Hydrogen at 35 bar, 50 at proof, has to cross a 13 mm gap between a live plate below and an earthed plate above, without leaking and without joining them electrically. Taking the middle of the part as datum, the lower plate has a 6 mm channel at 8 mm to one side and a 3 mm opening at 8 mm to the other, whose gas must also reach the channel; the upper plate has a single 6 mm hole over the channel. Round it, a 10 mm copper plate leaves a window 41 × 25 mm, and a 3 mm insulating sheet above that is cut to suit; the gas is moist and up to 80 °C, and 100 parts are needed a year.

An oblong block of PEEK, 34 × 18 × 13 mm, insulates and stands the warm, moist gas. At 100 a year it is milled from plate.

Two 6 mm bores stand 16 mm apart, over channel and opening. A crossing 6 wide and 1.5 deep in each face joins them, so gas from the small opening reaches the channel. Between the crossings a web 10 mm high remains, which ties the long walls together against the pressure; one long slot would leave them free to bow.

Each face has an oblong groove, 2.7 wide and 1.5 deep, for a ring of 2 mm cord, squeezed by 25%. The groove runs in the middle of the 6 mm wall, with 1.65 mm of PEEK on either side. Both faces and both ends are alike, so the liner can't be fitted wrongly.

CAD program (FreeCAD, mm):

```python
"""Hydrogen liner. The web between its bores ties the long walls together against the pressure. Hydrogen from the small
opening crosses it to the channel; the liner fits any way round. The origin is the middle of its lower face."""

import FreeCAD as App
import Part
from FreeCAD import Vector

INSULATOR_T = 3
COLLECTOR_T = 10
GAS_HOLE = 6
GAS_SPAN = 16
LINER_WALL = 6
LINER_H = COLLECTOR_T + INSULATOR_T  # faced to the measured copper plate and insulating sheet, so that it backs the live lower plate in the copper's window
LINER_GROOVE_W = 2.7
LINER_GROOVE_DEPTH = 1.5
LINER_CROSSING = 1.5  # deep in each face of the hydrogen liner, from bore to bore


def liner_bores():
    return [Vector(-GAS_SPAN / 2, 0, 0), Vector(GAS_SPAN / 2, 0, 0)]


def slot(span, width, height, z=0):
    """An upright prism with round ends, their centres a span apart along x."""
    x, r = span / 2, width / 2
    wire = Part.Wire([
        Part.LineSegment(Vector(-x, -r, z), Vector(x, -r, z)).toShape(),
        Part.Arc(Vector(x, -r, z), Vector(x + r, 0, z), Vector(x, r, z)).toShape(),
        Part.LineSegment(Vector(x, r, z), Vector(-x, r, z)).toShape(),
        Part.Arc(Vector(-x, r, z), Vector(-x - r, 0, z), Vector(-x, -r, z)).toShape(),
    ])
    return Part.Face(wire).extrude(Vector(0, 0, height))


def liner(span, width):
    """The body of an insulating duct through copper plate and insulating sheet, with a ring groove in each face."""
    duct = slot(span, width + 2 * LINER_WALL, LINER_H)
    for z in (0, LINER_H - LINER_GROOVE_DEPTH):
        outer = slot(span, width + LINER_WALL + LINER_GROOVE_W, LINER_GROOVE_DEPTH, z)
        inner = slot(span, width + LINER_WALL - LINER_GROOVE_W, LINER_GROOVE_DEPTH, z)
        duct = duct.cut(outer.cut(inner))
    return duct


duct = liner(GAS_SPAN, GAS_HOLE)
for z in (0, LINER_H - LINER_CROSSING):
    corner = Vector(-GAS_SPAN / 2, -GAS_HOLE / 2, z)
    duct = duct.cut(Part.makeBox(GAS_SPAN, GAS_HOLE, LINER_CROSSING, corner))
for bore in liner_bores():
    duct = duct.cut(Part.makeCylinder(GAS_HOLE / 2, LINER_H, bore))

result = duct
Part.show(result)
```
